At a robot's wrist, a small servo turns the hand from side to side. A frame must join the servo's driven horn to the free-running disc at its other end, so that the horn isn't left to carry the hand alone.

- Datum: the servo's axis, at mid-length. Horn and disc faces are 88 mm apart, each with six M3 threads on a 24 mm circle.
- The servo's case is 42 mm square, and the frame swings ±90° round it.
- The servo stands on a shelf 26 mm behind the axis, which reaches 51 mm to either side.
- The hand's holder lies on the frame at the horn and shares those screws.
- A light camera head stands on the front, on two M3 screws 24 mm apart across the axis, 8 mm from the middle toward the horn.
- Loads: 7.5 N m about the axis, and about 5 N m of tilt from hand and payload.
- Two a year.

Horn, disc and camera head want three faces in a U, which one bent strip gives. It is cut from 3 mm sheet and folded twice on the brake. I use 5052, because 6061-T6 is likely to crack at an inside radius of 4 mm.

The strip is 40 mm wide, and its cheeks end in a half round about the axis. Turned by 90°, its edge lies 20 mm from the axis and passes the shelf with 6 mm to spare. The base stands 36 mm ahead of the axis. The case's corners reach less than 30 mm, so they swing past inside.

The worst section crosses the base at the two M3 threads, where 34 mm of width remain. If the whole tilt of 5 N m went through it, the stress would be 5,000 / (34 × 3² / 6) = 98 MPa, about half of yield. The camera head screws straight into the 3 mm sheet, so no nuts are needed inside the swing.

The part in build123d (millimetres):

```python
"""Wrist yoke. On the yaw servo's horn, at +x, and its idler; the sensor head stands on its base."""

import math
from build123d import *

def circle(radius, count, start=0):
    return [(radius * math.cos(a), radius * math.sin(a)) for a in (math.radians(start + k * 360 / count) for k in range(count))]


def grid(width, height, x=0, y=0):
    """The corners of a rectangle about (x, y); two points if it has no width or no height."""
    return sorted({(x + i * width / 2, y + j * height / 2) for i in (-1, 1) for j in (-1, 1)})


CLEAR = {2: 2.4, 2.5: 2.9, 3: 3.4, 4: 4.5, 5: 5.5, 6: 6.6}
SMALL = 42
SMALL_L = 84
IDLER_T = 4
SMALL_HORN_HOLES = circle(12, 6)
YOKE_T = 3
YOKE_W = 40
YOKE_REACH = 36
YOKE_BEND = 4
YOKE_SPAN = SMALL_L + IDLER_T
CRADLE_T = 3
CRADLE_GAP = 5
ROLL_DROP = YOKE_SPAN / 2 + YOKE_T + CRADLE_T + CRADLE_GAP + SMALL / 2
HEAD_RISE = 78
HEAD_SCREWS = grid(24, 0, y=-10)
DOWN = (Align.CENTER, Align.CENTER, Align.MAX)


def facing(origin, z, x):
    return Location(Plane(origin, x_dir=x, z_dir=z))


def over(points, z=0, frame=Location()):
    """Places for holes or screws that go down from the level z."""
    return [frame * Pos(x, y, z) for x, y in points]


def drilled(places, d, depth):
    with Locations(*places):
        Cylinder(d / 2, depth, align=DOWN, mode=Mode.SUBTRACT)


def cheek_screws(outside, holes):
    """Into both cheeks of a yoke of that width; the holes have their first coordinate along the cheek."""
    return [place for s in (1, -1) for place in over(holes, 0, facing((s * outside / 2, 0, 0), (s, 0, 0), (0, 0, 1)))]


def yoke(span, reach, thickness):
    """A bent strip that turns about x; its base lies toward +z."""
    with BuildPart() as strip:
        for grow, mode in ((thickness, Mode.ADD), (0, Mode.SUBTRACT)):
            with BuildSketch(Plane.XZ):
                RectangleRounded(span + 2 * grow, 2 * (reach + grow), YOKE_BEND + grow)
            extrude(amount=YOKE_W / 2, both=True, mode=mode)
        with BuildSketch(Plane.YZ):
            SlotCenterPoint((0, reach), (0, 0), YOKE_W)
        extrude(amount=span, both=True, mode=Mode.INTERSECT)
    return strip.part


YOKE_SCREWS = cheek_screws(YOKE_SPAN + 2 * YOKE_T, SMALL_HORN_HOLES)
YOKE_HEAD_TAPS = over([(ROLL_DROP - HEAD_RISE - up, across) for across, up in HEAD_SCREWS], YOKE_REACH + YOKE_T), 3, YOKE_T

with BuildPart() as frame:
    add(yoke(YOKE_SPAN, YOKE_REACH, YOKE_T))
    drilled(YOKE_SCREWS, CLEAR[3], YOKE_T)
    drilled(*YOKE_HEAD_TAPS)

result = frame.part
```
